Nitrogen enters and leaves a wafer pod through two replaceable filter cartridges in its floor, and this part is the body of one. Heights are from the base plate's underside. The plate is 3 mm thick, with a 39.9 mm hole and a cross slot of 45.2 x 8.6 mm. Above it the shell has a socket, 40.9 mm across at its mouth at height 9.5 to lead the seal in, 39.5 mm at 11.5, 39.3 mm at its end at 19. A cap 38.9 mm across, with a 32 mm spigot 0.8 mm deep, is joined on at height 17 and must press a 32 x 1 mm filter disc by 0.3 mm. From below comes a rubber grommet, 34 mm across and 10 mm high, with a ridge 34.6 mm across to grip its cup. In inlets, a check flap with a 2.9 mm stem and a rim 14 mm across inside needs a seat 2 mm thick. Flow is up to 20 l/min. The cartridge must seal in the socket and come out from below with the plate in place. 40,000 a year.

The body must seal, lock and hold three soft parts, all reached from its two ends. I mould it in clear polycarbonate, which welds to a cap of the same plastic; two cores meet at the web.

The web lies at height 10 to 12. Its 3 mm centre hole takes the flap's stem, and six 3 mm holes round it lie under the flap's rim. Their 42 mm² pass 20 l/min at about 8 m/s. Below is the grommet's cup. Above, a 32.2 mm recess 1.5 mm deep takes the filter; less the cap's 0.8 mm spigot, that leaves 0.7 mm for a 1 mm disc.

Outside, a step 36.3 mm across carries a 36 x 2 mm O-ring, which the cap keeps in. The socket leaves it 1.54 mm, a squeeze of 23 %. Two lugs, 8 mm wide and 2.5 mm thick, pass the slot and turn over the plate with 0.3 mm of play. Two 4 mm notches in the lower rim take a pin spanner.

CAD program (CadQuery, mm):

```python
"""Valve sleeve. The cartridge's body. It goes in from below and locks over the base plate by a bayonet; a pin spanner turns it."""

import cadquery as cq

VALVE_D = 39.1
PORT_D = 28.6
BAYONET_R = 22.3
BAYONET_W = 8
BAYONET_Z = 3.3
FILTER_D = 32
FILTER_BITE = 0.3
FILTER_Z = 15.2
CAP_Z = 17
RING_D = 36
RING_Z = 15.3
WEB_Z = 10
WEB_T = 2
GROMMET_D = 34
SEAT = 2.5


def turned(section):
    """A section (radius, z) revolved about z."""
    return cq.Workplane("XZ").polyline(section).close().revolve(360, (0, 0, 0), (0, 1, 0))


r, port, grommet, web = VALVE_D / 2, PORT_D / 2, GROMMET_D / 2, WEB_Z + WEB_T
seat, shoulder, recess, ledge = RING_D / 2 + 0.15, RING_Z - 1.5, FILTER_D / 2 + 0.1, FILTER_Z + FILTER_BITE

sleeve = (
    cq.Workplane("XY", origin=(0, 0, BAYONET_Z))
    .rect(2 * BAYONET_R, BAYONET_W)
    .extrude(SEAT, taper=1)
    .cut(cq.Workplane("XY").circle(r - 1).extrude(WEB_Z))
    .union(turned([(grommet + 0.1, 0), (r - 0.05, 0), (r, BAYONET_Z), (r - 0.2, shoulder), (seat + 0.03, shoulder), (seat - 0.03, CAP_Z), (recess, CAP_Z),
                   (recess, ledge), (port + FILTER_BITE, ledge), (port, FILTER_Z), (port - 0.1, web), (1.5, web), (1.5, WEB_Z), (grommet, WEB_Z)]))
    .cut(cq.Workplane("XY").polarArray(4.4, 0, 360, 6).circle(1.5).extrude(CAP_Z))
    .cut(cq.Workplane("XY").box(4, 2 * VALVE_D, 4))
)

result = sleeve
```
